This housing joins two crossed drives at a robot's elbow. Datum: the elbow axis z, with x along the forearm. At z = 80 sits a reducer with a 113 mm spigot and sixteen M5 on a 123 circle. At z = −14 sits its motor, pilot 70, four M6 on 90. The forearm's roll axis runs along x at y = 110, z = 0. It needs, at x = 135, a 92 mm spigot with eight M4 on 101; behind it, pressed into the same bore, a seal plate 8.5 mm thick on a shoulder at x = 120; from x = 80, a glued stator 76 mm across and 30 long; at x = −55, a 76 mm spigot with four M5 on 100, which carries a brake 64 mm across that reaches in to x = −21. A hose bracket takes two M6, 28 mm apart, on a face at x = 72, y = 110, z = 101. Elbow torque is 157 N m held, 400 peak. It hangs 600 mm out from the shoulder, so weight counts. Ten a year.

The roll axis lies in the plane z = 0 and the elbow axis stands square to it, so that becomes the parting plane of a sand casting. From solid, most of the block would end up as chips. A356 aluminium is chosen because each kilogram here costs the shoulder about 6 N m.

The shape is two barrels, 72 mm in radius round the elbow axis and 58 mm round the roll axis, tied by a web 32 mm thick. That leaves 12 mm of wall round the 92 mm spigot, enough for its M4 threads. Each barrel has its own core. Outer faces have 2° of draft or less, and machined ones get 3 mm of stock.

The bores and seats are milled from four sides. The hose pad faces the same way as the elbow reducer, so both are cut in one set-up. The stator's bore is 0.06 mm over size for glue. Two plugged ports serve the elbow's grease, and a 10 mm hole lets the stator's lead in.

CAD program (CadQuery, mm):

```python
"""Elbow housing."""

import math
import cadquery as cq

PITCH = {3: 0.5, 4: 0.7, 5: 0.8, 6: 1, 8: 1.25, 10: 1.5, 12: 1.75, 16: 2, 20: 2.5, 24: 3}
LEAD_IN = 0.8  # chamfer at the mouth of a seat
ELBOW_RISE = 110
J3_SERVO_PILOT, J3_SERVO_CIRCLE, J3_SERVO_SCREWS, J3_SERVO_M = 70, 90, 4, 6
J3_REDUCER_SPIGOT, J3_REDUCER_LENGTH, J3_REDUCER_FLANGE = 113, 62, 38
J3_CASE_BOLTS = (16, 123)  # count, circle
J4_GEAR_SPIGOT = 92
J4_CASE_BOLTS = (8, 101)
STOCK, DRAFT = 3, 2
GLUE_GAP, GREASE_PLUG = 0.06, (8, 10)
OUTPUT_Z = 118
J3_SEAT = OUTPUT_Z - J3_REDUCER_FLANGE
ELBOW_R, J3_MOTOR_Z, J4_R, J4_X, J4_CORE = 72, -14, 58, (-55, 135), 68
SADDLE_X = 72
SADDLE_Z = 101
SADDLE_PITCH = 28
J4_STATOR = 76
J4_STATOR_X = 80
J4_SEAL_X = 120
J4_REAR_CIRCLE = 100
PORT_Z = 30
J3_PAD, J3_FLOOR, SADDLE_PAD, LEAD_HOLE = 45, 8, (27, 16), (60, 10)
J4_SPIGOT = 6


def hole(plane, mouth, d, depth):
    """The cutter of a hole in a face that looks along the plane's normal."""
    return cq.Workplane(plane, origin=mouth).circle(d / 2).extrude(-depth)


def tapped(points, m, depth):
    """Blind threads, drilled three pitches deeper."""
    core, floor = m - PITCH[m], depth + 3 * PITCH[m]
    drill = (
        cq.Workplane("XZ")
        .polyline([
            (0, 0), (m / 2, 0), (m / 2, -depth), (core / 2, -depth),
            (core / 2, -floor), (0, -floor - 0.3 * core),
        ])
        .close()
        .revolve(360, (0, 0, 0), (0, 1, 0))
        .val()
    )
    return points.eachpoint(lambda loc: drill.moved(loc), True)


def lead_in(plane, mouth, d):
    return (
        cq.Workplane(plane, origin=mouth)
        .circle(d / 2 + LEAD_IN)
        .workplane(offset=-2 * LEAD_IN)
        .circle(d / 2 - LEAD_IN)
        .loft(ruled=True)
    )


def rectangle(width, height, radius, centre=(0, 0, 0)):
    wire = cq.Workplane("XY", origin=centre).rect(width, height).val()
    return wire.fillet2D(radius, wire.Vertices())


def egg(first, second):
    """Two circles (x, y, radius) and the tangents between them."""
    (ax, ay, r), (bx, by, s) = first, second
    along = math.atan2(by - ay, bx - ax)
    turn = math.acos((r - s) / math.hypot(bx - ax, by - ay))

    def on(circle, angle):
        x, y, radius = circle
        return (x + radius * math.cos(angle), y + radius * math.sin(angle))

    return (
        cq.Workplane("XY")
        .moveTo(*on(first, along + turn))
        .threePointArc(on(first, along + math.pi), on(first, along - turn))
        .lineTo(*on(second, along - turn))
        .threePointArc(on(second, along), on(second, along + turn))
        .close()
        .val()
    )


def drafted(outline, z0, z1):
    """Rises from z0 to z1, up or down, and narrows on the way."""
    top = outline.offset2D(-abs(z1 - z0) * math.tan(math.radians(DRAFT)))[0]
    return cq.Solid.makeLoft(
        [outline.moved(cq.Location((0, 0, z0))), top.moved(cq.Location((0, 0, z1)))], True
    )


def inside_corner(edge, solid):
    """Whether the edge is a sharp inside corner of the solid."""
    middle = edge.positionAt(0.5)
    normals = [
        face.normalAt(middle)
        for face in solid.Faces()
        if any(edge.isSame(e) for e in face.Edges())
    ]
    if len(normals) != 2 or math.degrees(normals[0].getAngle(normals[1])) <= 20:
        return False
    return solid.isInside(middle + (normals[0] - normals[1]).normalized() * 0.2)


def elbow_outside():
    """Parted at z = 0: the J3 and J4 barrels, their web, and pads for the motor and the hose saddle."""
    rear, front = J4_X[0] - STOCK, J4_X[1] + STOCK
    body = cq.Workplane("YZ", origin=(rear, ELBOW_RISE, 0)).circle(J4_R).extrude(front - rear)
    barrel = cq.Workplane("XY").circle(ELBOW_R).val()
    for z in (J3_SEAT, -6):
        body = body.union(drafted(barrel, 0, z))
    for z in (-16, 16):
        body = body.union(drafted(egg((4, 4, ELBOW_R - 8), (82, 92, 40)), 0, z))
    body = body.union(drafted(rectangle(2 * J3_PAD, 2 * J3_PAD, 8), -2, J3_MOTOR_Z - STOCK))
    saddle = rectangle(2 * SADDLE_PAD[0], 2 * SADDLE_PAD[1], 8, (SADDLE_X, ELBOW_RISE, 0))
    body = body.union(drafted(saddle, J4_CORE / 2 + 4, SADDLE_Z))

    solid = body.solids().val()
    return (
        body.edges()
        .filter(lambda e: e.positionAt(0.5).z > 0 or e.positionAt(0.5).y > J3_PAD + 5)
        .filter(lambda e: inside_corner(e, solid))
        .fillet(3)
    )


def elbow_j3_room():
    small, large = J3_SERVO_PILOT / 2 - STOCK, J3_REDUCER_SPIGOT / 2 - STOCK
    return (
        cq.Workplane("XZ")
        .polyline([
            (0, -45), (small - 1.5, -45), (small, J3_FLOOR), (large - 3, J3_FLOOR),
            (large, J3_FLOOR + 3), (large - 3, J3_SEAT + 35), (0, J3_SEAT + 35),
        ])
        .close()
        .revolve(360, (0, 0, 0), (0, 1, 0))
    )


def j3_motor_face():
    return (
        cq.Workplane("XY", origin=(0, 0, J3_MOTOR_Z - STOCK))
        .rect(2 * (J3_PAD + 6), 2 * (J3_PAD + 6))
        .extrude(STOCK)
        .edges("|Z")
        .fillet(10)
    )


def make_elbow_housing():
    rear, front = ((x, ELBOW_RISE, 0) for x in J4_X)
    j3_seat = (0, 0, J3_SEAT)
    part = elbow_outside().cut(elbow_j3_room())

    # J4 core and the faces at both ends of its barrel
    part = (
        part.cut(hole("ZY", (J4_X[0] - 20, ELBOW_RISE, 0), J4_CORE, J4_X[1] - J4_X[0] + 40))
        .cut(hole("YZ", front, 2 * J4_R + 4, -10))
        .cut(hole("ZY", rear, 2 * J4_R + 4, -10))
    )

    # J3 reducer
    part = (
        part.cut(hole("XY", j3_seat, J3_REDUCER_SPIGOT, J3_REDUCER_LENGTH - J3_REDUCER_FLANGE + 2))
        .cut(lead_in("XY", j3_seat, J3_REDUCER_SPIGOT))
    )
    count, circle = J3_CASE_BOLTS
    part = part.cut(
        tapped(cq.Workplane("XY", origin=j3_seat).polarArray(circle / 2, 0, 360, count), 5, 12)
    )

    # J3 motor
    part = part.cut(j3_motor_face()).cut(hole("XY", j3_seat, J3_SERVO_PILOT, J3_SEAT - J3_MOTOR_Z))
    screws = cq.Workplane("YX", origin=(0, 0, J3_MOTOR_Z)).polarArray(
        J3_SERVO_CIRCLE / 2, 45, 360, J3_SERVO_SCREWS
    )
    part = part.cut(tapped(screws, J3_SERVO_M, 14))

    # grease ports; a plug closes each
    m, length = GREASE_PLUG
    wall = ELBOW_R - J3_REDUCER_SPIGOT / 2 + STOCK
    for plane, mouth in (("ZY", (-ELBOW_R, 0, PORT_Z)), ("XZ", (0, -ELBOW_R, PORT_Z))):
        part = part.cut(hole(plane, mouth, m, length + 5))
        part = part.cut(hole(plane, mouth, m - PITCH[m], wall + 3))

    # hose saddle
    saddle_screws = cq.Workplane("XY", origin=(SADDLE_X, ELBOW_RISE, SADDLE_Z)).pushPoints(
        [(-SADDLE_PITCH / 2, 0), (SADDLE_PITCH / 2, 0)]
    )
    part = part.cut(tapped(saddle_screws, 6, 14))

    # J4 gear and stator
    part = (
        part.cut(hole("YZ", front, J4_GEAR_SPIGOT, J4_X[1] - J4_SEAL_X))
        .cut(lead_in("YZ", front, J4_GEAR_SPIGOT))
        .cut(hole("YZ", front, J4_STATOR + GLUE_GAP, J4_X[1] - J4_STATOR_X))
    )
    count, circle = J4_CASE_BOLTS
    part = part.cut(
        tapped(cq.Workplane("YZ", origin=front).polarArray(circle / 2, 0, 360, count), 4, 11)
    )

    # J4 rear
    part = part.cut(hole("ZY", rear, J4_STATOR, J4_SPIGOT + 1))
    j4_rear_screws = cq.Workplane("ZY", origin=rear).polarArray(J4_REAR_CIRCLE / 2, 45, 360, 4)
    part = part.cut(tapped(j4_rear_screws, 5, 12))

    return part.cut(hole("ZX", (LEAD_HOLE[0], ELBOW_RISE + J4_R, 0), LEAD_HOLE[1], J4_R))


result = make_elbow_housing()
```
